A toy mouse for cats is flung about on the end of this link, which swings freely on a vertical acetal post. Distances are from the post's axis, heights from the mouse's axis. The post rises from a shoulder at −9 mm to a washer-headed screw at +13.3 mm, and tapers from 7 to 6.6 mm. The mouse's socket opens at 45 mm: first 8 mm of a 5.5 by 4.9 mm section with cut lower corners, then a slot 5 mm wide and 2.6 mm high, which ends in a catching shoulder at 65 mm, with open room behind it. The owner pushes the mouse on and pulls it off by hand; a cat must not. A cat lifts it with 15 N at 80 mm. Play at the post may let the nose, at 105 mm, droop by about 1 mm. Volume is 200,000 a year.

The lift bends the stem more the nearer it gets to the post, so the stem is an upright oval, 4 mm wide, that deepens from 4.4 mm at the socket to 11 mm at the post. Stress is 15 × 35 / 7.6 = 69 MPa at the socket and 27 MPa at the eye. Plain nylon would not do; PA6 with 30% glass carries about 110 MPa when moist.

The eye uses the post's full height, 22 mm. With 0.2 mm of play the nose droops by 0.2 / 22 × 105 = 1 mm. Its bore tapers with the post.

In the socket, a key of 5.2 by 4.6 by 8 mm takes most of the bending and lets the mouse on upright only. Beyond it a slit fork, 4.8 by 2.4 mm, springs in and catches with two 0.7 mm barbs. Their back flanks slope, so a firm pull releases them.

The mould parts along the stem's middle, and the fork's slit opens the same way.

The model, in CadQuery:

```python
"""Wand."""

import math
import cadquery as cq

DRAFT, RIB_DRAFT = 1, 0.5
RUN = 0.2  # play of moulded bearings
POST_D = 7
EYE_D, EYE_BELOW, EYE_ABOVE = 10.6, 9, 13  # a long eye, so that its play lets the nose droop by 1 only
STEM_W, STEM_H, STEM_ROOT_H = 4, 4.4, 11  # an upright oval that deepens toward the eye, against a cat that lifts the mouse
KEY_W = 5.2
KEY_H = 4.6
KEY_L = 8
KEY_CORNER = 1.1
FORK_W, FORK_T, FORK_L, FORK_NOSE, FORK_SLIT = 4.8, 2.4, 12, 3.4, 2
FORK_BARB, FORK_FLANK, FORK_PLAY = 0.7, 55, 0.1  # on with about 9 N, off with about 30 N; no end play
LURE_START = 45


def peg(d, z0, z1, draft):
    """A round boss or hole, d across at z0, that narrows toward z1 by its draft."""
    length = abs(z1 - z0)
    end = d / 2 - length * math.tan(math.radians(draft))
    cone = cq.Solid.makeCone(d / 2, end, length, cq.Vector(0, 0, z0), cq.Vector(0, 0, z1 - z0))
    return cq.Workplane(obj=cone)


def lead_in(d, z, way, size=0.4):
    """The chamfer at the mouth of a hole that runs from z up (way 1) or down (-1)."""
    return peg(d + 2 * size, z, z + way * (size + 0.1), 45)


def tongue(x0, x1, width, height):
    """A strip from x0 that ends in a half round at x1."""
    centre = x1 - math.copysign(width / 2, x1 - x0)
    return (
        cq.Workplane("XY")
        .moveTo(centre, width / 2)
        .lineTo(x0, width / 2)
        .lineTo(x0, -width / 2)
        .lineTo(centre, -width / 2)
        .threePointArc((x1, 0), (centre, width / 2))
        .close()
        .extrude(height / 2, both=True)
    )


def key_section():
    """Across the wand's key, with y upward."""
    x, y = KEY_W / 2, KEY_H / 2
    right = [(x - KEY_CORNER - 0.2, -y), (x - 0.05, KEY_CORNER - y), (x, 0), (x - 0.1, y)]
    return right + [(-u, v) for u, v in right[::-1]]


half, root, slope = FORK_W / 2, LURE_START + KEY_L, math.tan(math.radians(FORK_FLANK))
barb, tip = root + FORK_L - FORK_PLAY / slope, root + FORK_L + FORK_NOSE
prong = [(root, half), (barb, half), (barb + FORK_BARB / slope, half + FORK_BARB), (barb + 1, half + FORK_BARB), (tip, half - 0.3)]

eye = peg(EYE_D, 0, EYE_ABOVE, DRAFT).union(peg(EYE_D, 0, -EYE_BELOW, DRAFT))
stem = (
    cq.Workplane("YZ")
    .ellipse(STEM_W / 2, STEM_ROOT_H / 2)
    .workplane(offset=LURE_START)
    .ellipse(STEM_W / 2, STEM_H / 2)
    .loft()
)
key = cq.Workplane("YZ", origin=(LURE_START, 0, 0)).polyline(key_section()).close().extrude(KEY_L)
fork = (
    cq.Workplane("XY")
    .polyline(prong + [(x, -y) for x, y in prong[::-1]])
    .close()
    .extrude(FORK_T / 2, both=True)
)

result = (
    eye.union(stem)
    .union(key)
    .union(fork)
    .cut(tongue(tip + 1, root + 0.3, FORK_SLIT, 2 * FORK_T))
    .cut(peg(POST_D + RUN, -EYE_BELOW, EYE_ABOVE, RIB_DRAFT))
    .cut(lead_in(POST_D + RUN, -EYE_BELOW, 1))
)
```
